In a three-jaw gripper, this part turns a piston's 12 mm stroke into equal travel of three jaws, both ways. Heights count from its lowest face, with the piston down.

- Jaw hooks at -30°, 90° and 210°: T-heads 14 wide and 3.96 thick on 7 mm necks, leaning outwards by 38° as they rise. Their inner faces would meet height 0 at radius 6. They span heights 5.5 to 23, bevelled above 21.
- The jaws' shoulders lie parallel, 10 mm outside those inner faces.
- Housing: a 52 mm round room, which guides this part, with its roof at height 28.5. Above it is a 16 mm bush, whose O-ring seals the cylinder's air, at up to 7 bar, on this part's rod.
- Cover: a 39 mm recess, its rim at height 1.5.
- Piston: sits at height 39.5 on a 16 mm socket, held by an M8 screw reaching 11 mm in and clocked by a 2 by 8 mm pin, 6 mm off axis at -90°.
- Up to 2.0 kN square to each hook's face; greased sliding.
- 300 a year.

Three hooks must be pushed and pulled by the same part, so it carries three T-slots at 38°. Each is 14.4 mm wide and 4 mm thick, with an 8.6 mm neck.

With the piston up, 9 mm of hook height stays engaged, or 11.4 mm along the slot. Two lips of 2.7 mm then bear 2,000 / (2 × 2.7 × 11.4) = 32 MPa. That asks for a hard surface, but a grinding wheel cannot get under the lips. I therefore use 450 HB bar and mill the slots to size with no later heat treatment to distort them.

Rod and wedge are turned in one piece, and rod and rim are ground. The 51.9 mm rim runs in the housing and takes uneven jaw forces. Below it the flank tapers at 38° to 36 mm, which clears the jaws' shoulders by 0.5 mm and enters the cover's recess. The 16 mm height stops 0.5 mm short of the roof.

CAD program (CadQuery, mm):

```python
"""Wedge."""

import math
import cadquery as cq

BODY_H = 68
EDGE = 0.3
LEAD_IN = 0.5
JAW_ANGLES = (-30, 90, 210)
BOLT_ANGLES = (-90, 30, 150)
CHANNEL_H = 21.5
BORE_DEPTH = 34
WEDGE_ROOM_D = 52
ROD_D, ROD_PLAY, SOCKET_H = 16, 0.08, 3  # pressing the bush in takes up to 0.04 of the play
ROD_BOLT_D = 8
ROD_THREAD = 13
ROD_DRILL = 6.8
ROD_DRILLED = 17
KEY_PIN_D = 2
KEY_PIN_L = 8
KEY_PIN_R = 6
KEY_PIN_PROUD = 2.5
BUSH_FLANGE_T = 1
WEDGE_ANGLE, WEDGE_PLAY, WEDGE_TIP_D, WEDGE_H, WEDGE_GAP = 38, 0.1, 36, 16, 0.5
WEDGE_D = WEDGE_ROOM_D - WEDGE_PLAY
SLOT_R, SLOT_W, SLOT_T, SLOT_NECK = 6, 14.4, 4, 8.6
HOOK_SHOULDER = 10
SLOPE = math.tan(math.radians(WEDGE_ANGLE))
COVER_RECESS_H = 2
FINGER_H = 67
BODY_Z = FINGER_H - CHANNEL_H
TOP_Z = BODY_Z + BODY_H
PISTON_Z = TOP_Z - BORE_DEPTH + BUSH_FLANGE_T
WEDGE_Z = BODY_Z - COVER_RECESS_H + WEDGE_GAP
ROD_TOP = PISTON_Z + SOCKET_H - WEDGE_Z


def polar(radius, angle, across=0):
    """x and y of a point that lies radius along a ray and across to its left."""
    a = math.radians(angle)
    return radius * math.cos(a) - across * math.sin(a), radius * math.sin(a) + across * math.cos(a)


KEY_PIN_AT = polar(KEY_PIN_R, BOLT_ANGLES[0])

r, tip, rod = WEDGE_D / 2, WEDGE_TIP_D / 2, (ROD_D - ROD_PLAY) / 2
wedge = (
    cq.Workplane("XZ")
    .polyline([
        (0, 0), (tip, 0), (r, (r - tip) / SLOPE), (r, WEDGE_H - EDGE), (r - EDGE, WEDGE_H), (rod + LEAD_IN, WEDGE_H), (rod, WEDGE_H + LEAD_IN),
        (rod, ROD_TOP - 2 * LEAD_IN), (rod - EDGE, ROD_TOP), (0, ROD_TOP)])
    .close()
    .revolve(360, (0, 0, 0), (0, 1, 0))
)

# Three inclined T-slots
lean = math.radians(WEDGE_ANGLE)
slot_plane = cq.Plane(
    origin=(SLOT_R, 0, 0),
    xDir=(math.cos(lean), 0, -math.sin(lean)),
    normal=(math.sin(lean), 0, math.cos(lean)),
)
slot = (
    cq.Workplane(slot_plane)
    .box(SLOT_T, SLOT_W, 4 * WEDGE_H, centered=(False, True, True))
    .union(cq.Workplane(slot_plane).box(HOOK_SHOULDER, SLOT_NECK, 4 * WEDGE_H, centered=(False, True, True)))
)
for angle in JAW_ANGLES:
    wedge = wedge.cut(slot.rotate((0, 0, 0), (0, 0, 1), angle))

wedge = (
    wedge.faces(">Z").workplane(origin=(0, 0, 0))
    .cskHole(ROD_BOLT_D, ROD_BOLT_D + EDGE, 90, depth=ROD_THREAD)
    .pushPoints([(0, 0)])
    .hole(ROD_DRILL, ROD_DRILLED)
    .pushPoints([KEY_PIN_AT])
    .hole(KEY_PIN_D, KEY_PIN_L - KEY_PIN_PROUD)
)

result = wedge
```
